- End plate of a cooling coil. It carries that end, stops air from slipping past it and keeps the drip tray in place.
- Datum: upright wall face, at the level of the tray's floor.
- Cover: inner face 80.2 mm in front.
- Tray: inner faces 0.6 and 77.4 mm in front, rim 25.4 mm up. Its rear side lies on the wall. Water must run its whole length.
- Coil: foot centred 35 mm in front and 22.4 mm up, 175 mm tall, top leaning 6° forward. Fourteen 8 mm tubes in two rows 21.65 mm apart, pitch 25 mm. The rear row starts 6.25 mm from the foot, the front row 18.75 mm. They are widened to 8.3 mm in place.
- Wall holes for M4: 44.4 and 179.4 mm up, 10 mm beyond the last fin, reached by a driver only from behind the wall.
- Load: half of a 1 kg coil at 3 g, 15 N.
- Always wet. 4,000 a year.

One plate can do all three jobs if its outline follows its neighbours. Above the tray it reaches to 0.5 mm from the cover, so hardly any air passes the coil's end. At the rim it steps back and stands inside the tray, 1.2 mm from the front side and 1.4 mm from the rear, so the tray can't slide out forward. Its foot stays 4 mm above the floor and water runs beneath.

It is punched and bent from 1 mm aluminium, which doesn't rust in standing water and is thick enough for pressed-in nuts. The two M4 nuts sit in an 18 mm flange along the wall, because the screws come from behind. The flange turns away from the fins, which lie flat on the other face. It starts 5 mm above the rim to leave room for the tray's rear side.

The fourteen 8.2 mm holes have collars 1.5 mm high. A thin copper tube then bears on 2.5 mm of length, not on a 1 mm edge that could cut it.

The part in FreeCAD (millimetres):

```python
"""Evaporator right cheek.

The origin is the middle of the coil's foot, on the face toward the fins: 35 mm in front of the wall and 22.4 mm above the tray's floor.
x points to the wall, y up and z away from the fins. The constants for wall, cover, shelf and coil are places in the whole product,
where the wall's face lies at y = -19 and the tray's floor at z = 110.6.
"""

import math

import FreeCAD as App
import Part
from FreeCAD import Vector

DEPTH = 200
T_DRAWN = 0.6
T = 0.8
T_CLINCH = 1
TAB = 18
SEAM = 0.5
FRONT = -DEPTH / 2
CLINCH = {3: (4.2, 6.3, 1.5), 4: (5.4, 7.9, 2), 5: (6.4, 8.7, 2)}
KNEE_Y, KNEE_Z = -19, 350
SHELF_Z = 108
TUBE_PITCH = 25
ROW_PITCH = TUBE_PITCH * math.sin(math.radians(60))
FIN_HOLE = 8.2
CHEEK_COLLAR = 1.5
EVAPORATOR_Y, EVAPORATOR_Z, EVAPORATOR_TUBES, EVAPORATOR_LEAN = -54, 133, 7, 6  # its foot stands back, over the middle of the tray
CHEEK_SCREW = 10  # from the fins' end to the screws
TRAY = (434, 78, 26)
TRAY_PAD_T = 2
TRAY_FLOOR = SHELF_Z + TRAY_PAD_T + T_DRAWN
TRAY_RIM = SHELF_Z + TRAY_PAD_T + TRAY[2]
TRAY_PLAY, CHEEK_LIFT = 1, 4  # the cheeks stand in the tray and locate it; water passes under them


def tubes(count, from_top):
    """A coil's tubes in the order in which the refrigerant passes them, against the air."""
    front = [Vector(-ROW_PITCH / 2, (k + 0.75) * TUBE_PITCH, 0) for k in reversed(range(count))]
    back = [Vector(ROW_PITCH / 2, (k + 0.25) * TUBE_PITCH, 0) for k in range(count)]
    return front + back if from_top else back + front


EVAPORATOR_H = EVAPORATOR_TUBES * TUBE_PITCH
EVAPORATOR_RUN = tubes(EVAPORATOR_TUBES, True)
EVAPORATOR_SCREWS = [KNEE_Z + along - EVAPORATOR_Z for along in (-195, -60)]


def folded(origin, t):
    """The section of folded sheet: a tab that stands up from the plate's edge."""
    def at(x, z):
        return origin + Vector(-x, 0, z)

    r = 2 * t
    outer, inner = r - r * math.sqrt(0.5), r - t * math.sqrt(0.5)
    return Part.Face(Part.Wire([
        Part.LineSegment(at(0, TAB), at(0, r)).toShape(),
        Part.Arc(at(0, r), at(outer, outer), at(r, 0)).toShape(),
        Part.LineSegment(at(r, 0), at(4 * t, 0)).toShape(),
        Part.LineSegment(at(4 * t, 0), at(4 * t, t)).toShape(),
        Part.LineSegment(at(4 * t, t), at(r, t)).toShape(),
        Part.Arc(at(r, t), at(inner, inner), at(t, r)).toShape(),
        Part.LineSegment(at(t, r), at(t, TAB)).toShape(),
        Part.LineSegment(at(t, TAB), at(0, TAB)).toShape(),
    ]))


def cheek(outline, run, flange, length, screws):
    """A coil's right end plate, with a collar for each tube. Its flange runs up the partition from the point given."""
    corners = [Vector(x, y, 0) for x, y in outline]
    plate = Part.Face(Part.makePolygon(corners + corners[:1])).extrude(Vector(0, 0, T_CLINCH))
    collars = [Part.makeCylinder((FIN_HOLE + T_CLINCH) / 2, T_CLINCH + CHEEK_COLLAR, p) for p in run]
    tab = folded(flange, T_CLINCH).extrude(Vector(0, length, 0))
    plate = plate.multiFuse(collars + [tab]).removeSplitter()

    holes = [Part.makeCylinder(FIN_HOLE / 2, T_CLINCH + CHEEK_COLLAR + 2, p - Vector(0, 0, 1)) for p in run]
    holes += [Part.makeCylinder(CLINCH[4][0] / 2 if False else CLINCH[3][0] / 2, 4 * T_CLINCH,
                                Vector(flange.x - 2 * T_CLINCH, y, CHEEK_SCREW), Vector(1, 0, 0))
              for y in screws] if False else [
        Part.makeCylinder(CLINCH[4][0] / 2, 4 * T_CLINCH,
                          Vector(flange.x - 2 * T_CLINCH, y, CHEEK_SCREW), Vector(1, 0, 0))
        for y in screws]
    return plate.cut(holes)


wall, edge, lip = (y - EVAPORATOR_Y for y in (KNEE_Y, FRONT + T + SEAM, KNEE_Y - TRAY[1] + T + TRAY_PLAY))
foot, step = (z - EVAPORATOR_Z for z in (TRAY_FLOOR + CHEEK_LIFT, TRAY_RIM + TRAY_PLAY))
root, lean = wall - 2 * T_CLINCH, math.radians(EVAPORATOR_LEAN)
top = [(x, (EVAPORATOR_H + SEAM) / math.cos(lean) + x * math.tan(lean)) for x in (root, edge)]
turn = App.Rotation(Vector(0, 0, 1), EVAPORATOR_LEAN)
run = [turn.multVec(at) for at in EVAPORATOR_RUN]

result = cheek([(root, foot), *top, (edge, step), (lip, step), (lip, foot)], run,
               Vector(wall, step + 4, 0), EVAPORATOR_H - 8, EVAPORATOR_SCREWS)
Part.show(result)
```
